A hitch head tilts on an upright bar. One loose pin, with washers stacked under its head, sets the angle by keeping the head's web away from the upright.

- Pin seat: the web's inner face, with a 13.5 mm hole through 18 mm of steel.
- With no washers the upright's flat face is parallel to the seat and 10 mm from it.
- Up to nine washers, each 2.4 mm thick with a 13.5 mm bore, tilt the upright's face up to 15° to the seat.
- The upright presses on the pin with up to 86 kN. Nothing else keeps the pin in.
- Behind the web, 31 mm is free before the ball's nut.
- It must stay in its hole with all nine washers fitted. Wet and salty; one per hitch, 10,000 a year.

The upright's face leans against the pin at any angle from 0 to 15°, so a flat head would bear on its rim. I give the 22 mm head a crown that rises 2 mm, a radius of about 31 mm. Its slope at the rim is about 20°, so contact stays on the dome at full tilt.

The head is 10 mm high, which sets zero tilt with no washers. The load goes from the head through the washers into the web, and the 12.7 mm stem locates. At full tilt the upright also pushes the head sideways, with up to 86 × sin 15° = 22 kN. The stem couldn't carry that alone: between head and web it spans nine washers, 21.6 mm, and 22 kN would bend it at about 2400 MPa, while at 36 HRC it yields at some 900 MPa. Friction must take most of the push, so crown, washers and seat are to be kept free of grease. At a coefficient of 0.10 the crown holds back 8 kN and the seat 9 kN; the last 5 kN bends the stem at about 600 MPa, which it bears. At 38 mm long it still has 16 mm in the hole under nine washers, and with none it stands 20 mm out behind, clear of the nut.

Cold heading suits this shape: 23MnB4, hardened to 36 HRC and zinc plated. The softer upright will take a dent of some tenths of a millimetre from the crown at full load.

The model, in OpenSCAD:

```openscad
// Tilt pin.

$fn = 96;

IN = 25.4;
TILT_D = IN / 2;
TILT_LENGTH = 38;
TILT_CHAMFER = 1;
TILT_HEAD_D = 22;
TILT_HEAD_H = 10;
TILT_CROWN = 2;

// spherical crown, level at the axis
crown_r = (pow(TILT_HEAD_D / 2, 2) + pow(TILT_CROWN, 2)) / (2 * TILT_CROWN);
crown_angle = asin(TILT_HEAD_D / 2 / crown_r);
crown_steps = 24;

module pin() {
    rotate_extrude()
        polygon(concat(
            [
                [0, -TILT_LENGTH],
                [TILT_D / 2 - TILT_CHAMFER, -TILT_LENGTH],
                [TILT_D / 2, -TILT_LENGTH + TILT_CHAMFER],
                [TILT_D / 2, 0],
                [TILT_HEAD_D / 2, 0]
            ],
            [
                for (i = [0 : crown_steps])
                    let (a = crown_angle * (1 - i / crown_steps))
                    [crown_r * sin(a), TILT_HEAD_H - crown_r * (1 - cos(a))]
            ]
        ));
}

pin();
```
